A levelling plate swings on the end of an arm's elbow pin, pulled by two rods. Design the hub that joins the plate to its bearings.

Measured from the pin's shoulder:
- The journal is 25 mm in diameter and clamps a stack 65 mm long: a sealed 6205 bearing (52 x 15 mm) at each end, with a 35 mm spacer between their inner rings.
- The plate is 15.9 mm thick, starts 24 mm out, and is welded to the hub.
- The rods pull at 8 and 55 mm.
- Each bearing carries up to 2.9 kN in running and 7.2 kN at worst.

Both outer rings need a firm seat. The bearings must be replaceable. The arm stands in a damp hall. 30 a year.

Since the plate is welded on, I turn the hub from S235 bar. It is 65 mm long, so the bearings sit flush with its ends at centres 50 mm apart, and both rods pull between them.

A bore with solid shoulders would have to be cut from two sides. Instead it runs straight through at 51.96 mm, a tight seat for both outer rings, and is bored in one pass so that they line up. That pass comes after the plate is welded on, because the heat would pull a finished seat out of size and out of round. Until then the bore is left 1 mm small, and the grooves are cut in the same setting. Two grooves, 55 mm in diameter and 2.15 mm wide, take 2 mm circlips. Each clip rests on the inner wall of its groove, which sets the outer rings 35 mm apart to match the spacer.

The outside is 69.85 mm. That leaves 7.4 mm of wall behind the grooves. Chamfers of 1 mm at the bore lead the bearings in. Against the damp, hub and plate are painted together, with the bore masked.

The part in CadQuery (millimetres):

```python
"""Plate hub, about z. z = 0 is the middle of its length; the pin's shoulder lies at z = -32.5."""

import cadquery as cq

LEAD_IN = 0.5
TIGHT, CLIP_T, CLIP_GROOVE, CLIP_PLAY = 0.04, {68: 2.5, 52: 2}, 3, 0.15  # seats P7; circlips DIN 472
PLATE_HUB_D = 69.85
PLATE_HUB_L = 65
PLATE_BORE = 52
PLATE_SEAT = 17.5

outer = PLATE_HUB_D
bearing = PLATE_BORE
half = PLATE_HUB_L / 2
seat = PLATE_SEAT

bore, groove = bearing - TIGHT, CLIP_T[bearing] + CLIP_PLAY
part = (
    cq.Workplane("XY")
    .circle(outer / 2)
    .circle(bore / 2)
    .extrude(half, both=True)
)
part = part.faces("|Z").edges(cq.selectors.RadiusNthSelector(0)).chamfer(1)
part = part.faces("|Z").edges(cq.selectors.RadiusNthSelector(-1)).chamfer(LEAD_IN)

for z in (seat - CLIP_T[bearing], -seat - CLIP_PLAY):
    part = part.cut(
        cq.Workplane("XY", origin=(0, 0, z))
        .circle((bearing + CLIP_GROOVE) / 2)
        .extrude(groove)
    )

result = part
```
